The servo's type label goes on the roof of its black glass-filled nylon cover, in a recess 5.4 x 8.4 mm and 0.15 mm deep, with 0.4 mm corner radii. It is put on by hand after the final test. The cover slides through a close frame opening when the servo is fitted, so nothing may stand above the roof. Fingers, grease and sunlight reach it, and the print must stay readable. The run is 50,000 a year.

A printed polyester film with adhesive, die-cut from the roll, is the plain answer: PET keeps its size and stands grease, where paper would soak it up. The print needs its own protection: pigmented ink, which is slow to fade in sunlight, under a clear polyester overlaminate that keeps fingers and grease off it.

The label is 5.0 x 8.0 mm, which leaves 0.2 mm all round, so a slightly crooked placing by hand still lies flat in the recess. The film is 0.1 mm thick in all, with its adhesive and overlaminate, and ends 0.05 mm below the roof, so the frame can't catch its edge. The corners have a 0.4 mm radius, because square corners lift first.

The model, in CadQuery:

```python
"""Label."""

import cadquery as cq

LABEL_L = 5.4
LABEL_W = 8.4
LABEL_R = 0.4
LABEL_GAP = 0.2
LABEL_T = 0.1

result = (
    cq.Workplane("XY")
    .rect(LABEL_L - 2 * LABEL_GAP, LABEL_W - 2 * LABEL_GAP)
    .extrude(LABEL_T)
    .edges("|Z")
    .fillet(LABEL_R)
)
```
